- First piece fixed to the outlet box when a wall light is mounted. Datum: the centre between the box's screws.
- Box: two 8-32 screws, at 70 or 89 mm centres.
- On its front a second bar turns through half a turn about an M4 screw at the datum. An M4 lock screw, 9.5 mm from the datum on the long axis, holds it.
- An M4 ground screw with an 8 mm terminal is also needed. On the side away from the lock screw, the turning bar leaves room for it beyond 22 mm from the datum.
- All of it hides under a cover 138 mm wide inside.
- Pull: 95 N outward at the datum when someone hangs on the lamp.
- Must conduct to ground in damp air. 20,000 a year.

One bar has to fit two screw spacings, so each end has a radial slot, 4.6 mm wide, whose centres run from 35 to 44.5 mm. At 102 mm long, 4 mm of metal remains beyond each slot.

The three M4 threads are tapped straight into 2 mm sheet, which gives nearly three turns each. The ground screw sits at 26.5 mm, so its terminal starts at 22.5 mm, clear of the turning bar.

The bar is 22 mm wide. Between screws 89 mm apart, 95 N at the middle makes 2.1 N m. Across the centre hole 18 mm is left, with a modulus of 12 mm³, so the stress is 176 MPa if the ends are free to tilt and about half if the screws hold them flat. That margin is thin for DX51D and is to be tested.

A progressive die pierces, taps and blanks it from galvanised strip, which needs no further finish. A 4.5 mm hole opposite the ground screw takes the die's pilot.

CAD program (CadQuery, mm):

```python
"""Crossbar. It spans the box along y, with its back on z = 0."""

import cadquery as cq

STUD_D = 4
BAR_T, BAR_W, BAR_L, BAR_ROUND, BAR_PILOT = 2, 22, 102, 3, 4.5
BOX_LUGS, BOX_SLOT = (70, 89), 4.6  # centres on a small and a 4 in box; a single-gang box's 83 lies between
LOCK_R, GROUND_AT = 9.5, 26.5  # from the pivot to the lock screw and to the ground screw
BAR_TAPS = [(0, 0), (0, -LOCK_R), (0, GROUND_AT)]

small, large = (centres / 2 for centres in BOX_LUGS)
slot_at = (small + large) / 2

bar = (
    cq.Workplane("XY")
    .box(BAR_W, BAR_L, BAR_T, centered=(True, True, False))
    .edges("|Z")
    .fillet(BAR_ROUND)
    .faces(">Z")
    .workplane(origin=(0, 0, 0))
    .pushPoints([(0, slot_at), (0, -slot_at)])
    .slot2D(large - small + BOX_SLOT, BOX_SLOT, 90)
    .cutThruAll()
    .faces(">Z")
    .workplane(origin=(0, 0, 0))
    .pushPoints(BAR_TAPS)
    .hole(STUD_D)
    .faces(">Z")
    .workplane(origin=(0, 0, 0))
    .pushPoints([(0, -GROUND_AT)])  # for the die's pilot
    .hole(BAR_PILOT)
)

result = bar
```
